Each robot vacuum parks over two spring contacts, and this part under its body picks up the current. We need 120,000 a year.

Datum: the middle of the part's seat, a recess in the plastic underside.

- Recess: 22 mm fore and aft, 27 mm across, 0.5 mm deep. Nothing may stand out below it.
- The floor over the seat is 1.5 mm thick. It has slots of 4.4 x 1.2 mm centred 8 mm ahead and 8 mm behind, and one of 3.2 x 1.2 mm centred 10.5 mm inboard.
- The dock's contact lands within 5 mm of the middle in any direction.
- 19 V, 0.6 A.
- The lead ends in a push-on terminal for a 2.8 x 0.3 mm blade. Inside the robot it occupies 2.5 to 14.5 mm above the seat.
- Wet floors, and repeated rubbing by the contact.

The terminal asks for a 0.3 mm blade, so the whole part is stamped from 0.3 mm brass strip, with the blade in one piece. There is no soldered joint. Nickel plating protects the face from damp and rubbing.

The face is 16 x 21 mm, which reaches 8 and 10.5 mm from the middle against the 5 mm of parking error. In the 0.5 mm recess it stays 0.2 mm inside the underside.

Two tabs, 4 mm wide, go up through the front and rear slots and are folded inward over the floor, which clamps the pad without screws. The press must leave the tabs upright, 4.06 mm above the seat, or they won't pass the slots; the model shows them folded. The blade stands 9.5 mm above the seat, so 7 mm of it enters the terminal. Rest the face on a flat block while the terminal is pushed on: the tabs hold the pad 10.5 mm away from the blade, and without the block 10 N would bend the face down by about 1 mm, with only 0.2 mm to spare. Notches 1.2 mm deep beside tabs and blade let them bend without tearing the edge.

The model, in CadQuery:

```python
"""Charging pad."""

import math
import cadquery as cq

WALL = 2
PAN = 34
PAD_L = 16
PAD_W = 21
PAD_T = 0.3
PAD_SEAT = 34.5
PAD_TAB = 4
PAD_RELIEF = (1.2, 0.6)  # beside each tab
BLADE_W = 2.8
BLADE_H = 9.5

PAD_FLOOR, PAD_FOLD = PAN + WALL - PAD_SEAT, 2.6
TAB_END = PAD_FLOOR + PAD_FOLD - 2.5 * PAD_T + 0.75 * math.pi * PAD_T  # the tabs' height before they are folded


def upright(at, end, width):
    """A strip that bends up from the pad and stays straight."""
    t, r = PAD_T, PAD_T
    outer, inner = at + t / 2, at - t / 2
    return (
        cq.Workplane("XZ")
        .moveTo(at - 2, -t)
        .lineTo(inner - r, -t)
        .tangentArcPoint((outer, r), relative=False)
        .lineTo(outer, end)
        .lineTo(inner, end)
        .lineTo(inner, r)
        .tangentArcPoint((inner - r, 0), relative=False)
        .lineTo(at - 2, 0)
        .close()
        .extrude(width / 2, both=True)
    )


def bent(at, top, width):
    """A strip that bends up from the pad and is folded back over at the top."""
    t, r = PAD_T, PAD_T
    outer, inner = at + t / 2, at - t / 2
    return (
        cq.Workplane("XZ")
        .moveTo(at - 2, -t)
        .lineTo(inner - r, -t)
        .tangentArcPoint((outer, r), relative=False)
        .lineTo(outer, top - r)
        .tangentArcPoint((inner - r, top + t), relative=False)
        .lineTo(at - PAD_FOLD, top + t)
        .lineTo(at - PAD_FOLD, top)
        .lineTo(inner - r, top)
        .tangentArcPoint((inner, top - r), relative=False)
        .lineTo(inner, r)
        .tangentArcPoint((inner - r, 0), relative=False)
        .lineTo(at - 2, 0)
        .close()
        .extrude(width / 2, both=True)
    )


def turned(shape, degrees):
    return shape.rotate((0, 0, 0), (0, 0, 1), degrees)


def charging_pad(folded):
    """Built on its seat; two tabs go up through the floor and are folded over inside, and a blade stays upright for the lead's terminal. Unfolded is as stamped, folded is as fitted."""
    t, x, y = PAD_T, PAD_L / 2, PAD_W / 2
    pad = (
        cq.Workplane("XY", origin=(0, 0, -t))
        .rect(PAD_L, PAD_W)
        .extrude(t)
        .edges("|Z")
        .fillet(1)
        .pushPoints([(x, 0), (-x, 0)])
        .rect(2 * PAD_RELIEF[0], PAD_TAB + 2 * PAD_RELIEF[1])
        .cutBlind(t)
        .pushPoints([(0, -y)])
        .rect(BLADE_W + 2 * PAD_RELIEF[1], 2 * PAD_RELIEF[0])
        .cutBlind(t)
    )
    tab = bent(x, PAD_FLOOR, PAD_TAB) if folded else upright(x, TAB_END, PAD_TAB)
    blade = upright(y, BLADE_H, BLADE_W)
    return pad.union(tab).union(turned(tab, 180)).union(turned(blade, -90))


result = charging_pad(folded=True)
```
